- Anchor for the snap-hook end of a chain that holds a gas cylinder in its cradle.
- Sits on the front of a vertical steel post of 25.4 mm diameter (datum: the post's surface), facing 20° outward from straight ahead. At least 150 mm of post length is free.
- The snap hook is of 5 mm wire, 50 mm long. It must clip on with a gloved hand and slide to follow the chain's direction.
- Pull: 200 N forward in a hard stop.
- No sharp ends may face the operator's hands.
- Outdoor use. Two per truck, 2,000 a year.

A bent rod gives the hook a round bar to slide on, and both of its ends can finish on the post. I use 5 mm S235 rod in a slim triangle. A 31 mm arm leaves the post, turns through 90°, and an 85 mm side slopes back at 19° to the post. The last 14 mm lies along the tube for a long weld.

The rod leaves about 25 mm clear of the post at the corner, ample for the hook's 5 mm wire and a gloved finger. With the pull halfway along the sloping side and its ends held, the stress is 200 × 85 / 8 / 12.3 mm³ = 173 MPa, below the 235 MPa yield.

Both bends share one 7.5 mm centreline radius, so one bending tool makes the piece. The rod is tumbled to take off burrs, then welded and powder coated with the post.

The model, in OpenSCAD:

```openscad
/*
Chain loop.

The origin is where the centrelines of the arm and the sloping side meet, LOOP_OUT (30.1 mm) in front of the post's surface.
The sloping side is drawn along Y: turned by -19° about Z, the loop stands as on the post, with X forward and Y up.
*/

$fn = 96;

ROD_D = 5;
ROD_R = 7.5;
LOOP_TOP = 31;
LOOP_TAIL = 14;
LOOP_TILT = 19;
LOOP_OUT = LOOP_TOP * cos(LOOP_TILT) + ROD_D / 2 * sin(LOOP_TILT);
LOOP_SIDE = (LOOP_OUT - ROD_D / 2) / sin(LOOP_TILT);

bend = ROD_R * tan(LOOP_TILT / 2);  // from the lower corner to each end of its arc
eps = 0.01;  // overlap of the straights with the arcs

// Straight rod along Y, from y0 up to y1
module rod(y0, y1) {
    translate([0, y0, 0])
        rotate([-90, 0, 0])
            cylinder(d = ROD_D, h = y1 - y0);
}

// Bent rod about Z, from the X axis
module arc(angle) {
    rotate_extrude(angle = angle)
        translate([ROD_R, 0])
            circle(d = ROD_D);
}

module loop() {
    // arm
    rotate(90)
        rod(ROD_R - eps, LOOP_TOP);
    translate([-ROD_R, -ROD_R, 0])
        arc(90);

    // sloping side
    rod(-LOOP_SIDE + bend - eps, -ROD_R + eps);
    translate([ROD_R, -LOOP_SIDE + bend, 0])
        rotate(180)
            arc(LOOP_TILT);

    // tail, lies along the post
    translate([0, -LOOP_SIDE, 0])
        rotate(LOOP_TILT)
            rod(-LOOP_TAIL, -bend + eps);
}

loop();
```
